Needed: 100,000 a year of a trim bar that covers the seam on the left front of a round toy hull.

Datum: the hull's vertical axis, nose to -y, z from the floor, mm.

- The hull is 52.5 in radius at the seam, z 28, and near upright from z 25 to 31.
- A spine's flank stands at x -12.7 on the nose side.
- Two holes run along y, at x -17.5 and -28.5, z 28. Each is 2.7 across, with crush ribs of 2.5 that start 2.8 behind the hull's surface.
- Stay within a radius of 57, and end before x -38.
- It should look like a mechanical clasp. It is pushed on by hand and bears only handling.

The hull is curved but the holes are parallel, so both pegs point along y. Pegs square to the surface would stand 13° apart and could not enter together. Each peg is 2.6 mm across and reaches 4.4 mm behind the hull's surface, well into the crush ribs.

The bar follows the hull at 52.55 mm radius and is about 2 mm thick. It runs from x -13, a fraction clear of the spine, to x -34.6, where its end is rounded. At 9.6 mm high it covers the seam with room on both sides.

Two thicker layers near the nose, out to 55.2 and 54.95 mm radius, give the look of a clasp and its catch. The outer edges are bevelled. The bar is injection moulded in ABS and leaves the mould along its pegs, so no slides are needed.

The part in CadQuery (millimetres):

```python
"""Left rim bar."""

import cadquery as cq

LEAD_IN = 0.4
SEAM = 28
HULL_R = 52.5
TRIM_PEG_D, TRIM_PEG_X, TRIM_PEG_L = 2.6, (17.5, 28.5), 4
BAR_X, BAR_H, BAR_R, BAR_END_X = 13, 9.6, 54.5, 34.6
CLASP_H, CLASP_R, CLASP_END_X = 10.6, 55.2, 23
CATCH_H, CATCH_R, CATCH_END_X = 4.6, 54.95, 26.6
BAR_Z = SEAM + 0.2


def rod(start, diameter, length, lead_in):
    """A round peg, post or core pin."""
    return (
        cq.Workplane("XZ", origin=start)
        .circle(diameter / 2)
        .extrude(-length)
        .faces(">Y")
        .chamfer(lead_in)
    )


def bar_layer(radius, height, end_x, corner):
    layer = (
        cq.Workplane("XZ", origin=(0, -(HULL_R + 6), 0))
        .center((BAR_X + end_x) / 2, BAR_Z)
        .rect(end_x - BAR_X, height)
        .extrude(-24)
        .edges("|Y and >X")
        .fillet(corner)
    )
    inner, top, bottom = HULL_R + 0.05, BAR_Z + height / 2 + 0.1, BAR_Z - height / 2 - 0.1
    ring = (
        cq.Workplane("XZ")
        .polyline([
            (inner, bottom),
            (radius - 0.7, bottom),
            (radius, bottom + 0.8),
            (radius, top - 0.8),
            (radius - 0.7, top),
            (inner, top),
        ])
        .close()
        .revolve(360, (0, 0, 0), (0, 1, 0))
    )
    return layer.intersect(ring)


def make_right_rim_bar():
    bar = (
        bar_layer(BAR_R, BAR_H, BAR_END_X, BAR_H / 2 - 0.6)
        .union(bar_layer(CLASP_R, CLASP_H, CLASP_END_X, 0.5))
        .union(bar_layer(CATCH_R, CATCH_H, CATCH_END_X, 0.5))
    )
    for x in TRIM_PEG_X:
        y = -(HULL_R ** 2 - x ** 2) ** 0.5
        bar = bar.union(rod((x, y - 1.1, SEAM), TRIM_PEG_D, TRIM_PEG_L + 1.5, LEAD_IN))
    return bar


result = make_right_rim_bar().mirror("YZ")
```
